- Joins a model-car wheel to a gearmotor shaft on a small rover that is rented out and often repaired.
- Distances run outwards from the gearmotor's mounting face.
- Shaft: 3.97 mm diameter, tip at 12.5. A flat, 1.5 mm from the axis, runs from 4.5 to the tip.
- Gearmotor: its boss ends at 2.5, a clip on the shaft at 3.2. Two screw heads, 8.5 mm off the axis, end at 3.65.
- Wheel: a hexagon socket, 12.15 across flats and 5 deep, has its floor at 21. Behind the floor is a 2.5 mm web with a 4.3 mm hole. Inboard of 16, the wheel is open to a radius of 26 mm.
- Torque: 0.83 N m at stall, both ways.
- Wheel load: 20 N upwards at 22, or inwards at radius 43.
- The wheel must come off with one hand tool and leave the hub on the shaft.
- 1,000 a year.

The wheel's socket fits 12 mm hexagon bar, so the hub is sawn and turned from that bar and its drive needs no milling. Stainless 303 cuts freely, does not rust, and gives steel threads for screws that are undone often.

The hub is 17 mm long, from 4 to 21, clear of the clip and the screw heads. Its last 5 mm stay hexagonal, with bevelled corners to find the socket. The rest is turned to 10 mm, which has far more section than the shaft for the side push's 20 × 43 = 860 N mm.

A 4 mm bore, reamed last so that no burr remains, takes the shaft. It is 9.5 mm deep, 1 mm past the shaft's tip, and runs on into an M4 thread for the wheel's screw.

A cross hole, tapped M4, sits 4.5 mm from the inner end, over the middle of the shaft's flat. The flat is 2.6 mm wide, so holding 0.83 N m without rocking takes 830 / 1.3 = 640 N. An M4 screw at 1 N m presses with about 1,250 N.

CAD program (FreeCAD, mm):

```python
"""Hub: z = 0 is its inner end, 4 mm out from the gearmotor's mounting face, and +z points outwards."""

import FreeCAD as App
import Part
from FreeCAD import Vector
from math import cos, pi, sin

SHAFT_D = 4
HUB_D = 10
LOCK_Z = 4.5
HUB_CHAMFER = 0.4
HUB_L, HEX_AF, HEX_L = 17, 12, 5  # the 12 mm wheel hexagon of 1/10 model cars
HEX_CHAMFER = 1

corner = HEX_AF / 2 / cos(pi / 6)
points = [Vector(corner * cos(i * pi / 3), corner * sin(i * pi / 3), 0) for i in range(6)]
hexagon = Part.Face(Part.makePolygon(points + points[:1])).extrude(Vector(0, 0, HUB_L))

# The reamed bore for the shaft runs on into the M4 thread of the wheel screw
profile = [
    (SHAFT_D / 2 + HUB_CHAMFER, 0),
    (HUB_D / 2 - HUB_CHAMFER, 0),
    (HUB_D / 2, HUB_CHAMFER),
    (HUB_D / 2, HUB_L - HEX_L),
    (corner + HEX_CHAMFER, HUB_L - HEX_L),
    (corner + HEX_CHAMFER, HUB_L - 2 * HEX_CHAMFER),
    (corner - HEX_CHAMFER, HUB_L),
    (SHAFT_D / 2 + HUB_CHAMFER, HUB_L),
    (SHAFT_D / 2, HUB_L - HUB_CHAMFER),
    (SHAFT_D / 2, HUB_CHAMFER),
]
points = [Vector(x, 0, z) for x, z in profile]
turned = Part.Face(Part.makePolygon(points + points[:1])).revolve(Vector(0, 0, 0), Vector(0, 0, 1), 360)
hub = hexagon.common(turned)

# Lock screw hole, from the +x side to the axis
hub = hub.cut(Part.makeCylinder(4 / 2, HUB_D / 2 + 1, Vector(HUB_D / 2 + 1, 0, LOCK_Z), Vector(-1, 0, 0)))

result = hub
Part.show(result)
```
